- Upright swivel shaft of a balanced arm on a wall bracket; 120 a year. Heights are from the arm's pin, angles clockwise from the arm, seen from above.
- Two needle bearings with inner rings 25 × 30 × 26 mm, at 51 to 77 and 143 to 169 mm; a 25 mm circlip at 173 mm holds them, with a sleeve between them and a 4 mm spacer above.
- Arm: a fork with a 28.2 mm slot, on a 16 mm pin in two bushes, 18 mm outside with 1 mm flanges. Its floor is 15 mm from the pin. It must stop 20° to each side of 10° below level.
- Top: a head bored 20.1 mm, with two 6 mm keys at 90° and 270° and an M6 set screw at 180°, on an M20 × 1.5 nut. It slides 24 mm, and pulls sideways with 4.0 kN at 205 mm, or 3.7 kN at its highest, 221 mm.
- Stop lug: 14 mm shank, 16 mm deep, at 41 mm and 45°, on a flat 14.5 mm from the axis.
- A 10 mm parking pin enters 7 mm at 38.7 mm and 155°.

The 4.0 kN at the top is matched by the same push at the arm's pin, so the shaft bends between bearings 92 mm apart: 3,993 × 205/92 = 8.9 kN on each. I choose 40 mm C45 bar, quenched and tempered, turned and then milled.

The foot is 36 mm in diameter, which leaves room for the lug's flat and the 10.5 mm parking hole. Below 27 mm it is milled to a 26 mm tongue, which with both bush flanges fills the fork's slot with 0.2 mm of play. Two flats on the tongue's front meet the fork's floor at each end of its swing.

The journals are 24.99 mm, with a 23 mm waist between them, so that the rings slide on easily. The weakest place is the 17.6 mm neck under the thread: 3,993 × 29 mm over 535 mm³ gives 216 MPa. With the head at its highest, 3,700 × 45 mm gives 311 MPa. Normalised C45 of this size yields at 305 MPa and would bend there, so the bar must be quenched and tempered, to at least 430 MPa; that position still needs a load test. The keyways are open at the top, so the head can slide with its keys in place, and a flat takes its set screw.

CAD program (CadQuery, mm):

```python
"""Spindle. The arm points along -x; angles here run counterclockwise from +x, seen from above."""

import math
import cadquery as cq

PIVOT_Z = 623  # the arm's pin in the whole product; it cancels out here
ARM_DROP = 10  # degrees below level
PITCH = 20
PARKED = 25  # degrees of swivel, counterclockwise from above, at which the arm is pinned
SHEET_5 = 4.76
SWIVEL_CUP_WIDE = 24  # HK3024-2RS needle bearing on an inner ring: 40 kN static, against 17 with a hand on the stop and 9 parked
SWIVEL_RACE_BORE, SWIVEL_RACE_WIDE = 25, 26
ROOT_BUSH_OUTER, ROOT_BUSH_WALL = 18, 1  # a hand against the swivel's stop gives 150 MPa at the root pair's edges, of 250
BEND_ROOM = 0.2  # a bush's flange is bent on a radius of up to one wall; its seat's chamfer is so much larger
BOSS_CLIP_GROOVE, BOSS_CLIP_SLOT, BOSS_CLIP_THICK = 23.9, 1.3, 1.2
RUNNING = 0.04  # play that lets the keys slide; it widens the keyways
SLIP = 0.01  # comes off a shaft under a bearing's standing ring
LEAD_IN, WIDE_LEAD_IN = 0.5, 1
STOP_LAND, STOP_RELIEF = 0.4, 0.6  # the outer share of a stop's flat that bears, and how far the rest falls back
BRACKET_Z = PIVOT_Z + 100
RIB_Z = 44
TUBE_D = 45
TUBE_L = 144
TUBE_FOOT = 32
TUBE_MOUTH = 20
TUBE_RECESS = 8
LUG_SEAT = 14.5
LUG_SHANK = 14
LUG_SHANK_L = 16
LUG_AT = 135
LUG_Z = 41
FOOT_D, FOOT_Z, TONGUE, TONGUE_HEEL, TONGUE_R = 36, 27, 26, 21, 3.5
SEAT_LAND = 4  # each journal runs on so far past its inner ring, toward the waist
WAIST = 23
WAIST_RAMP = 4
DUST_CAP_L = 4
PARK_AT = 50
PARK_BOSS = 25
PARK_HOLE = 10.5
PLUNGER_THREAD = 26
PLUNGER_TRAVEL = 12
SPIGOT_D = 20
SPIGOT_L = 50
SPIGOT_NECK = 17.6
SPIGOT_NECK_L = 3
SPIGOT_FLAT = 8.7
FLAT_L = 34
CROSS_KEY = 6
KEYWAY_IN = 3.5
KEYWAY_L = 43.5
LOWER_RING_Z = TUBE_FOOT + TUBE_MOUTH
TUBE_TOP = TUBE_FOOT + TUBE_L
SPINDLE_TOP = TUBE_TOP + SPIGOT_L
UPPER_RING_Z = TUBE_TOP - TUBE_RECESS - SWIVEL_CUP_WIDE
LOWER_RACE_Z, UPPER_RACE_Z = (z - (SWIVEL_RACE_WIDE - SWIVEL_CUP_WIDE) / 2 for z in (LOWER_RING_Z, UPPER_RING_Z))
SWIVEL_CLIP_Z = UPPER_RACE_Z + SWIVEL_RACE_WIDE + DUST_CAP_L  # the circlip keeps both inner rings, the sleeve between them and the spacer on the spindle's shoulder
PARK_Z = BRACKET_Z - RIB_Z - SHEET_5 - PARK_BOSS / 2 - PIVOT_Z  # its boss is welded to the tube and under the lower rib
PARK_FACE = TUBE_D / 2 + LEAD_IN + PLUNGER_THREAD
FORK_FLOOR = 15
POINT = 0.5 / math.tan(math.radians(59))  # a drill's point, in diameters


def polar(radius, angle):
    return radius * math.cos(math.radians(angle)), radius * math.sin(math.radians(angle))


def drilled(angle, z, d, floor):
    """A blind hole toward the spindle's axis, full width down to floor from the axis."""
    section = [(FOOT_D, 0), (FOOT_D, d / 2), (floor, d / 2), (floor - POINT * d, 0)]
    return (
        cq.Workplane("XY")
        .polyline(section)
        .close()
        .revolve(360, (0, 0, 0), (1, 0, 0))
        .translate((0, 0, z))
        .rotate((0, 0, 0), (0, 0, 1), angle)
    )


def turn(section, plane="XZ"):
    """Revolves a half section (radius, height) about the plane's y axis."""
    return cq.Workplane(plane).polyline(section).close().revolve(360, (0, 0, 0), (0, 1, 0))


def eased_bore(d, low, high, lead_in):
    """Half section of a bore through from low to high, with a lead-in at each end."""
    r = d / 2
    return [(0, low), (r + lead_in, low), (r, low + lead_in), (r, high - lead_in), (r + lead_in, high), (0, high)]


def stop_flats(reach, angles, heights):
    """Corners of a tongue's end whose two flats meet a shoulder, reach from the pin, at the ends of the swing. Each bears only where its lever is long."""
    flats = []
    for angle, z in zip(angles, heights):
        end = ((reach - z * math.sin(math.radians(angle))) / math.cos(math.radians(angle)), z)
        land = tuple(far + STOP_LAND * (near - far) for far, near in zip(end, polar(reach, angle)))
        flats.append([end, land, polar(reach - STOP_RELIEF, angle)])
    return flats[0] + flats[1][::-1]


CENTRE_HOLE = 5
SPINDLE_GROOVE = (SWIVEL_CLIP_Z + BOSS_CLIP_THICK, SWIVEL_CLIP_Z + BOSS_CLIP_THICK - BOSS_CLIP_SLOT)
SPINDLE_LUG_HOLE = drilled(LUG_AT, LUG_Z, LUG_SHANK, LUG_SEAT - LUG_SHANK_L - 0.5)
SPINDLE_PARK_HOLE = drilled(PARK_AT - PARKED, PARK_Z, PARK_HOLE, PARK_FACE - PLUNGER_THREAD - PLUNGER_TRAVEL - 0.5)
SPINDLE_JOURNAL = SWIVEL_RACE_BORE - SLIP


def spindle_waist():
    high, low = UPPER_RACE_Z - SEAT_LAND, LOWER_RACE_Z + SWIVEL_RACE_WIDE + SEAT_LAND
    return [(SPINDLE_JOURNAL / 2, high), (WAIST / 2, high - WAIST_RAMP), (WAIST / 2, low + WAIST_RAMP), (SPINDLE_JOURNAL / 2, low)]


def spindle_contour():
    """From the top down."""
    seat, spigot, neck, groove = SPINDLE_JOURNAL / 2, SPIGOT_D / 2, SPIGOT_NECK / 2, BOSS_CLIP_GROOVE / 2
    high, low = SPINDLE_GROOVE
    return [(spigot - WIDE_LEAD_IN, SPINDLE_TOP), (spigot, SPINDLE_TOP - WIDE_LEAD_IN), (spigot, TUBE_TOP + SPIGOT_NECK_L), (neck, TUBE_TOP + SPIGOT_NECK_L), (neck, TUBE_TOP),
            (seat - LEAD_IN, TUBE_TOP), (seat, TUBE_TOP - LEAD_IN), (seat, high), (groove, high), (groove, low), (seat, low), *spindle_waist(), (seat, LOWER_RACE_Z), (FOOT_D / 2, LOWER_RACE_Z)]


def spigot_keyway(side):
    """Open at the top: the keys slide here as the cross head is trimmed."""
    return (
        cq.Workplane("XZ", origin=(0, side * (SPIGOT_D / 2 - KEYWAY_IN), SPINDLE_TOP))
        .slot2D(2 * KEYWAY_L, CROSS_KEY + RUNNING, 90)
        .extrude(-side * SPIGOT_D / 2)
    )


def tongue_relief():
    """What is cut off the tongue's front; the two flats that are left stop the arm."""
    corners = stop_flats(FORK_FLOOR, (180 + ARM_DROP - PITCH, 180 + ARM_DROP + PITCH), (FOOT_Z, -TONGUE_HEEL - 1))
    x, z = corners[0]
    return (
        cq.Workplane("XZ")
        .polyline([(-FOOT_D, FOOT_Z), *corners, (-FOOT_D, -TONGUE_HEEL - 1)])
        .close()
        .extrude(TONGUE, both=True)
        .edges(cq.selectors.NearestToPointSelector((x, 0, z)))
        .fillet(TONGUE_R)
    )


piece = turn([(0, SPINDLE_TOP - CENTRE_HOLE / 2), (CENTRE_HOLE / 2, SPINDLE_TOP), *spindle_contour(), (FOOT_D / 2, -TONGUE_HEEL), (0, -TONGUE_HEEL)])
for side in (-1, 1):
    cheek = cq.Workplane("XY", origin=(0, side * (TONGUE + FOOT_D) / 2, -TONGUE_HEEL)).box(
        FOOT_D, FOOT_D, FOOT_Z + TONGUE_HEEL, centered=(True, True, False)
    )
    piece = piece.cut(cheek)
piece = piece.cut(tongue_relief())
spigot_flat = cq.Workplane("XY", origin=(SPIGOT_FLAT + SPIGOT_D / 2, 0, SPINDLE_TOP - FLAT_L)).box(
    SPIGOT_D, SPIGOT_D, FLAT_L, centered=(True, True, False)
)  # for the cross-head's set screw
piece = piece.cut(spigot_flat)
for side in (-1, 1):
    piece = piece.cut(spigot_keyway(side))
lug_seat = (
    cq.Workplane("XY")
    .box(FOOT_D, FOOT_D, TUBE_MOUTH, centered=(True, True, False))
    .translate((LUG_SEAT + FOOT_D / 2, 0, TUBE_FOOT))
    .rotate((0, 0, 0), (0, 0, 1), LUG_AT)
)  # seat of the stop lug
piece = piece.cut(lug_seat)
bush_seat = turn(eased_bore(ROOT_BUSH_OUTER, -TONGUE / 2, TONGUE / 2, ROOT_BUSH_WALL + BEND_ROOM), "XY")  # for two flanged bushes
piece = piece.cut(bush_seat)
piece = piece.cut(SPINDLE_LUG_HOLE).cut(SPINDLE_PARK_HOLE)

result = piece
```
